- One of two folding blades on a drone rotor that turns anticlockwise seen from above.
- Rotor: 838 mm across; blade pivots 40 mm from the shaft, parallel to it.
- Lift per rotor: 67 N at about 2,300 rpm, and up to 132 N at about 3,260 rpm.
- Pivot: a steel bush, 13 mm across and 10 mm long, between two clamp faces. Two 1 mm washers, 24 across, and a wave washer, 22 across and 1 mm high when fitted, share that length with the blade.
- The blade must swing freely enough to fold beside its partner, and straighten by itself in flight.
- Pull at the pivot at full speed: about 1.9 kN.
- Damp air, crop chemicals, 0 to 40 °C.
- 60,000 a year.

A twisted, tapered blade at this volume is a moulding job. Glass-filled nylon is tough, and a gate at the root lines the fibres up along the span, the way the blade is pulled. The parting follows the mean line of the twisted section.

The pivot stack leaves 7 mm for the root. A 22 mm boss surrounds the 13.2 mm bore. The section beside the bore is about 80 mm², so 1.9 kN gives 24 MPa.

The chord is 71 mm where the taper starts, 109 mm from the pivot, and 27 mm at the tip. Thickness falls from 5 to 2.8 mm, which keeps mass away from the tip. Pitch is 229 mm with 7% camber.

Nylon twists under air load, and more so when moist. The tip is therefore moulded with 4° of extra angle. Lift is estimated at 69 N at 2,300 rpm and has to be tested on a thrust stand.

The part in build123d (millimetres):

```python
"""Propeller blade CCW."""

import functools
import math
from build123d import *

DRAFT = 1.5
BORE_DRAFT = 0.6
BOLT_X = 40
BLADE_ROOT = 7
BLADE_BUSH_D = 13
WAVE_D = 22
PROPELLER_PITCH, CAMBER, CAMBER_CREST = 229, 0.07, 0.32  # moist and twisted by its load: 69 N at 2300 rpm, 132 N at 3260
WASH_IN = 4  # more angle at the tip, moulded in against that twist
BLADE_ROWS = [(4, 12, -12, 5, 0), (19, 17, -19, 5, 0.1), (34, 22, -32, 5, 0.33), (49, 24, -42, 5, 0.56), (64, 25, -47, 5, 0.76), (79, 25, -49, 5, 0.9),
              (94, 25, -48, 5, 0.98), (109, 24, -47, 5, 1), (379, 13, -14, 2.8, 1)]
BLADE_STEPS = 10
ADD = Mode.ADD
CUT = Mode.SUBTRACT


def tan(degrees):
    return math.tan(math.radians(degrees))


def rect(x0, x1, y0, y1):
    return [(x0, y0), (x1, y0), (x1, y1), (x0, y1)]


def outline(corners, r=0, inset=0, z=0, on=Plane.XY, sides=None):
    """A sketch: a polygon with corners of radius r, set in by inset all round and by sides[k] more after corner k."""
    count, points = len(corners), [Vector(*c[:2]) for c in corners]
    hand = math.copysign(1, sum(points[k - 1].cross(points[k]).Z for k in range(count)))
    ways = [(points[(k + 1) % count] - points[k]).normalized() for k in range(count)]
    starts = [p + Vector(-w.Y, w.X) * hand * (inset + (sides[k] if sides else 0)) for k, (p, w) in enumerate(zip(points, ways))]
    arcs = []
    for k in range(count):
        a, b = ways[k - 1], ways[k]
        corner = starts[k - 1] + a * ((starts[k] - starts[k - 1]).cross(b).Z / a.cross(b).Z)
        radius = corners[k][2] if len(corners[k]) > 2 else r
        radius = radius and max(radius - inset * math.copysign(1, a.cross(b).Z * hand), 0.5)
        half = math.radians(a.get_angle(b)) / 2
        arcs.append((corner - a * radius * math.tan(half), corner + (b - a).normalized() * radius * (1 / math.cos(half) - 1), corner + b * radius * math.tan(half)))
    edges = []
    for k, arc in enumerate(arcs):
        edges += [Edge.make_three_point_arc(*arc)] if (arc[2] - arc[0]).length > 0 else []
        edges.append(Edge.make_line(arc[2], arcs[(k + 1) % count][0]))
    return on.offset(z).location * Face(Wire(edges))


def prism(corners, r, z0, z1, inset=0, draft=DRAFT, on=Plane.XY, mode=ADD):
    """An extrusion from z0 to z1 that narrows by its draft."""
    if not draft:
        return extrude(outline(corners, r, inset, z0, on), z1 - z0, dir=on.z_dir, mode=mode)
    return loft([outline(corners, r, inset, z0, on), outline(corners, r, inset + abs(z1 - z0) * tan(draft), z1, on)], ruled=True, mode=mode)


def crowned(corners, r, half, inset=0, draft=BORE_DRAFT, on=Plane.XY, mode=ADD):
    """An extrusion to both sides of a parting plane, with draft each way."""
    return loft([outline(corners, r, inset + abs(z) * tan(draft), z, on) for z in (-half, 0, half)], ruled=True, mode=mode)


def turned(profile, spots=((0, 0),), on=Plane.XY, mode=ADD):
    """A profile of (diameter, z) revolved about the plane's normal at each spot."""
    section = Face(Wire.make_polygon([(d / 2, 0, z) for d, z in profile]))
    solid = Solid.revolve(section, 360, Axis.Z)
    return BasePartObject(Part([on.location * Pos(*spot) * solid for spot in spots]), mode=mode)


def pegs(spots, d, z0, z1, draft=DRAFT, on=Plane.XY, mode=ADD):
    """Round bosses or cored holes, d across at z0 and narrowing toward z1."""
    return turned([(0, z0), (d, z0), (d - 2 * abs(z1 - z0) * tan(draft), z1), (0, z1)], spots, on, mode)


def blade_section(row, hand):
    """Points of the upper and the lower curve of one cambered aerofoil."""
    x, lead, trail, thick, share = row
    (taper, *_), (tip, *_) = BLADE_ROWS[-2:]
    slope = share * PROPELLER_PITCH / (2 * math.pi * (x + BOLT_X)) + tan(WASH_IN) * max(x - taper, 0) / (tip - taper)
    camber = lambda f: share**2 * CAMBER * (lead - trail) * (1 - ((f - CAMBER_CREST) / (CAMBER_CREST if f < CAMBER_CREST else 1 - CAMBER_CREST))**2)
    point = lambda f, up: Vector(x, hand * (y := lead + f * (trail - lead)), y * slope + camber(f) + up)
    stations = [(0, 0), (0.04, 0.45), (0.14, 0.82), (0.32, 1), (0.55, 0.85), (0.8, 0.45), (1, 0)]
    return [[point(f, way * (0.4 + t * (thick / 2 - 0.4))) for f, t in stations] for way in (1, -1)]


def blade_stations():
    """Close, faired sections over the shank, and wider steps along the straight taper."""
    between = lambda a, b, f: [p + f * (q - p) for p, q in zip(a, b)]
    *shank, tip = BLADE_ROWS
    for _ in range(2):
        shank = [shank[0], *[between(a, b, f) for a, b in zip(shank, shank[1:]) for f in (0.25, 0.75)][1:-1], shank[-1]]
    return [*shank, *(between(shank[-1], tip, k / BLADE_STEPS) for k in range(1, BLADE_STEPS + 1))]


@functools.cache
def blade_skin(hand):
    """A shank that widens and twists up to the full pitch, and the tapered blade beyond it."""
    sections = []
    for row in blade_stations():
        upper, lower = blade_section(row, hand)
        curves = [Edge.make_spline(points, parameters=[0, 0.06, 0.17, 0.35, 0.57, 0.81, 1]) for points in (upper, lower)]
        sections.append(Face(Wire([curves[0], Edge.make_line(upper[-1], lower[-1]), curves[1], Edge.make_line(lower[0], upper[0])])))
    with BuildPart() as skin:
        loft(sections, ruled=True)
    return skin.part


hand = 1

root = [(-14, -14.5, 12), (36, -10, 9), (36, 10, 9), (-14, 14.5, 12)]
with BuildPart() as piece:
    add(blade_skin(hand))
    crowned(root, 0, BLADE_ROOT / 2, draft=3)
    for way in (1, -1):
        prism(root, 0, way * 4.5, way * 2.1, 3, 15, mode=CUT)
        prism(rect(-20, 10, -20, 20), 0, way * 4.5, way * 2.1, draft=45, mode=CUT)
        pegs([(0, 0)], WAVE_D, way * 2, way * BLADE_ROOT / 2, 15)
        pegs([(0, 0)], BLADE_BUSH_D + 0.2, 0, way * BLADE_ROOT, -BORE_DRAFT, mode=CUT)

result = piece.part
```
